On top of a vacuum pump, a lid covers the slot through which inlet and lifting eye rise, and it must come off upward by hand, without tools, while both stay in place. From the shaft axis at the seam of the two cowlings, the rear one has a radius of 148.5 mm at the seam and 140 at 159 mm back, and the front one 143 at 22 mm ahead; the slot is 38 mm wide, runs from the seam to 116 mm back through a 3.5 mm wall, and has 8 mm long notches out to ±23.5 mm, centred 33 and 86 mm back. The inlet flange is 40 mm across, 50 mm back, with its face 190 mm up, and the eye is 36 mm wide, 100 mm back; rooms are at 5 to 45 °C, and 3,000 lids are used each year.

A lid that is pulled off by hand wants snaps that let go again. Four hooks stand under it and catch behind the notches with barbs of 0.6 mm. The barbs slope on their upper side too, so a pull bends them free. Each stem is 1.3 mm thick. The pair 33 mm back bends over about 7.5 mm, which strains it by 1.5 × 1.3 × 0.6 / 7.5² = 2%; the pair 86 mm back bends over about 9.8 mm, and strains by only 1.2%. PC-ABS should bear that; repeated removal is to be tested.

A small window above each hook lets the upper half of the mould shape the barb, so no slides are needed.

The lid is a shallow hump, about 178 × 134 mm with 2.5 mm walls. Its lower edge follows both cowlings, and it covers the slot and part of the seam. A sunk floor, 151.5 mm above the axis, carries the hooks close over the slot. It has a 43 mm hole for the inlet flange and a 38 mm one for the eye, so the lid lifts over both with 1 to 1.5 mm to spare all round.

CAD program (build123d, mm):

```python
"""Console."""

import math
from functools import cache
from build123d import *

INLET_S = 50
EYE_S = 100
WALL, BARREL, DOME = 3.5, ((148.5, 0), (138.3, 180), (120.5, 312)), ((148.5, 0), (130, 62), (100, 127))
CONSOLE_T = 2.5
WELL_Z = 151.5
HOOK_X = 23.5
HOOK_W = 8
HOOK_S = (33, 86)
BARB = 0.6
CUT = Mode.SUBTRACT


def outline(*points, mirrored=False):
    """A face through points; a pair of points is an arc through the first to the second. mirrored adds the half beyond x = 0."""
    with BuildSketch() as sketch:
        with BuildLine():
            here = points[0]
            for step in points[1:] if mirrored or points[-1][-1] == here else (*points[1:], here):
                here = (ThreePointArc(here, *step) if isinstance(step[0], tuple) else Line(here, step)) @ 1
            if mirrored:
                mirror(about=Plane.YZ)
        make_face()
    return sketch.face()


def turned(*points):
    """An outline of (radius, z), revolved."""
    with BuildPart() as body:
        with BuildSketch(Plane.XZ):
            add(outline(*points))
        revolve(axis=Axis.Z)
    return body.part


def raised(face, z0, z1, draft=0):
    """A face extruded from z0 to z1, narrowing by draft on the way."""
    with BuildPart() as body:
        extrude(face, abs(z1 - z0), taper=draft)
    return (body.part if body.part.center().Z * (z1 - z0) > 0 else body.part.mirror(Plane.XY)).translate((0, 0, z0))


def pegs(d, z0, z1, places=((0, 0),), draft=0):
    """Round bosses or holes, d across at z0, narrowing by draft toward z1."""
    peg = turned((0, z0), (d / 2, z0), (d / 2 - abs(z1 - z0) * math.tan(math.radians(draft)), z1), (0, z1))
    return [Pos(*place) * peg for place in places]


def oblong(x0, x1, y0, y1, r=0):
    with BuildSketch() as sketch:
        with Locations(((x0 + x1) / 2, (y0 + y1) / 2)):
            RectangleRounded(abs(x1 - x0), abs(y1 - y0), r) if r else Rectangle(abs(x1 - x0), abs(y1 - y0))
    return sketch.face()


def barrel(arc, inset=0):
    """The round body of a cowling, inset from its outer face."""
    (r0, _), (r1, z1), (r2, z2) = arc
    off = inset * math.hypot(1, (r0 - r2) / z2)
    return turned((0, 0), (r0 - off, 0), ((r1 - off, z1), (r2 - off + inset * (r1 - r2) / (z2 - z1), z2 - inset)), (0, z2 - inset))


@cache
def console_forms():
    plan = outline((0, -159), ((21, -152), (36, -136)), ((60, -66), (68, 10)), ((65, 17), (58, 20)), ((29, 21.5), (0, 22)), mirrored=True)
    well = oblong(-31, 31, -EYE_S - 24, -INLET_S + 29, 12)
    under = [Rot(90, 0, 0) * barrel(BARREL), Rot(-90, 0, 0) * barrel(DOME)]

    def hump(inset):
        crown = turned((0, 165), (295.5 - inset, 165), ((308 - inset, 110), (312 - inset, 55)), ((308.3 - inset, 15), (296.5 - inset, -25)), (0, -25))
        return Location((0, 0, -150), (90, 0, 0)) * crown & raised(Face(plan.outer_wire().offset_2d(-inset)) if inset else plan, 110, 170, 3)
    with BuildPart() as outer:
        add(hump(0))
        add([*under, raised(well, 170, WELL_Z, 5)], mode=CUT)
        add(pegs(43, WELL_Z, 145, [(0, -INLET_S)], 2) + pegs(38, WELL_Z, 145, [(0, -EYE_S)], 2), mode=CUT)  # it lifts off over flange and eye
    with BuildPart() as room:
        add(hump(CONSOLE_T))
        add(raised(Face(well.outer_wire().offset_2d(CONSOLE_T)), 170, WELL_Z - CONSOLE_T, 5), mode=CUT)
    hooks, windows = [], []
    for s in HOOK_S:  # hooks snap into the notches of the cowling's slot; a window above each slopes its barb, so that a hand pulls it out
        x, half = HOOK_X, HOOK_W / 2
        catch = (barrel(BARREL, WALL) & raised(oblong(x, x + 1, 0, 160), s + half - 0.2, s + half)).bounding_box().max.Y
        side = outline((x - 1.9, WELL_Z - 1), (x - 1.5, catch - 4.5), (x - 0.4, catch - 4.5), (x + BARB, catch - 1.4), (x + BARB, WELL_Z - 1))
        window = outline((x - 0.6, WELL_Z), (x - 0.3, catch + 0.4), (x + 0.9, catch - 1.2), (x + 2, catch - 1.2), (x + 2.6, WELL_Z))
        for solids, face, wide, draft in ((hooks, side, half, 1), (windows, window, half + 1, 2.5)):
            solids.append(Plane.XZ * raised(face, s - 6, s + 6) & raised(oblong(0, 40, -s - wide, -s + wide), WELL_Z, 130, draft))
    return outer.part, room.part, *([*solids, *(solid.mirror(Plane.YZ) for solid in solids)] for solids in (hooks, windows))


def moulding(outer, room, added=(), pierced=()):
    with BuildPart() as shell:
        add(outer)
        add(room, mode=CUT)
        for solid in added:
            add(solid)
        for solid in pierced:
            add(solid, mode=CUT)
    return shell.part


result = moulding(*console_forms())
```
